- Air duct and side cover on the right of a rover's body; leads cooling air to the electronics.
- Datum: rocker pivot axis on the side plate's outer face; (mm to the rear, mm up).
- The plate has two air windows, 64 × 50, centred at (163,-12) and (240,-12). Its 4.5 mm holes for M4 screws from inside are at (140,23), (275,23), (205,-48). It ends 62 up; above it the cockpit's side carries on flush, up to a line through (100,100), (235,130) and (340,62).
- A cable gland, 30 across and 24 out, its end chamfered by 3, sits at (54,22).
- A frame, 2.2 thick, is glued round the pod's front.
- The mast's foot begins at 303.
- The rocker runs 225 out from the plate.
- Air comes from the front as the rover drives.
- Knocks from stones and hands; sun, dust and rain.
- Needed: one a year.

The pod has to span both air windows and take air from ahead, so it is a faceted shell, open towards the plate, with its intake in the front face. For one a year it is sintered in PA12, 2.5 mm thick.

It ends at 300 mm, 3 mm short of the mast's foot, and starts at 92 mm on the plate, behind the cable gland. Further out its front leans forward to 64 mm, and clears the gland by almost 5 mm, or by 2.5 mm with the frame on. It stands 75 mm out, far inside the rocker. The intake is 48 × 62 mm, about 30 cm². It has no filter, so dust comes in with the air; the circuit boards behind the windows need a coat of protective lacquer. Through a plain opening, wind would also drive rain to the windows, so nine slats cross the intake and slope down to the front at 45°. They are 12 mm deep, 1.5 mm thick and 8 mm from one to the next, and overlap enough to stop rain that comes in level. As the front leans forward too, they leave about 24 cm² free. Spray that still gets in runs out through a 5 mm hole in the floor's lowest corner, at the outer rear.

Three round bosses, 11 mm across, run from the plate side to the outer wall and stiffen it. Each has a 5 mm hole, 10 mm deep, for a threaded M4 insert. The screws come from inside the body, so none show or catch outside.

The model, in build123d:

```python
"""Right pod.

x runs to the left from the rover's middle, y to the rear from the pivot axis, z up from the ground.
The plate's outer face is at x = -120, the pivot axis at z = 362. The left pod is drawn first, then mirrored.
"""

from functools import cache
from build123d import *

INSIDE = 116
PLATE_T = 4
OUTSIDE = INSIDE + PLATE_T
POD_SCREWS = ((140, 385), (275, 385), (205, 314))
WALL = 2.5
POD = ((120.2, 112, 300), (120.2, 300, 297), (120.2, 300, 455), (120.2, 238, 488), (120.2, 140, 466), (120.2, 92, 400), (150, 112, 457),
       (195, 64, 392), (195, 296, 399), (195, 298, 291), (195, 98, 300), (150, 66, 392))
POD_INTAKE = ((128, 176), (310, 372))
SLATS, SLAT_T, SLAT_STEP, SLAT_DEPTH = 9, 1.5, 8, 11  # the depth is square to the pod's front; along the slope it is 12
POD_DRAIN = (189.5, 292.5)  # the floor's lowest corner
X = Vector(1, 0, 0)


def facing(x, y, z, out):
    """A place on a face; its z points along out."""
    return Location(Plane((x, y, z), z_dir=out))


def rod(place, d, length, mode=Mode.ADD):
    add(place * Solid.make_cylinder(d / 2, length), mode=mode)


def block(xs, ys, zs, mode=Mode.ADD):
    add(Solid.make_box(*(max(v) - min(v) for v in (xs, ys, zs)), Plane((min(xs), min(ys), min(zs)))), mode=mode)


def faceted(points, both_sides=True):
    with BuildPart() as skin:
        ConvexPolyhedron([*points, *((-x, y, z) for x, y, z in points if both_sides)])
    return skin.part


def inset(skin, wall, open_to=()):
    """The room in a faceted skin; it runs out through the facets that face open_to."""
    room = Solid.make_box(2000, 2000, 2000, Plane((-1000, -1000, -1000)))
    for face in skin.faces():
        out = face.normal_at()
        depth = -5 if any(out.dot(way) > 0.999 for way in open_to) else wall
        room = room.split(Plane(face.center() - out * depth, z_dir=out), Keep.BOTTOM)
    return room


def on_side(spots, side, x=OUTSIDE, out=1):
    return [facing(side * x, y, z, X * side * out) for y, z in spots]


def pod_skin(grow=0, open_to=()):
    return inset(faceted(POD, False), -grow, open_to)


def air_intake():
    block(POD_INTAKE[0], (50, 118), POD_INTAKE[1], Mode.SUBTRACT)


def intake_slats():
    """They slope down to the front at 45 degrees against driven rain; their ends are rooted in the wall beside the intake."""
    x0, x1 = POD_INTAKE[0]
    with BuildPart() as slats:
        for k in range(SLATS):
            sheet = Pos(x0 - 5, 98, 300) * Rot(45, 0, 0) * Pos(0, 0, SLAT_STEP * k) * Solid.make_box(x1 - x0 + 10, 60, SLAT_T)
            add(pod_skin(-1, (-X,)) & sheet)
        add(pod_skin(-1 - SLAT_DEPTH, (-X,)), mode=Mode.SUBTRACT)
    return slats.part


@cache
def make_left_pod():
    with BuildPart() as pod:
        add(pod_skin())
        add(pod_skin(-WALL, (-X,)), mode=Mode.SUBTRACT)
        air_intake()
        add(intake_slats())
        rod(Pos(*POD_DRAIN, 285), 5, 12, Mode.SUBTRACT)
        for place in on_side(POD_SCREWS, 1, POD[0][0]):
            add(pod_skin(-1, (-X,)) & (place * Solid.make_cylinder(5.5, 90)))
            rod(place, 5, 10, Mode.SUBTRACT)
    return pod.part


@cache
def make_right_pod():
    with BuildPart() as pod:
        mirror(make_left_pod(), Plane.YZ)
    return pod.part


result = make_right_pod()
```
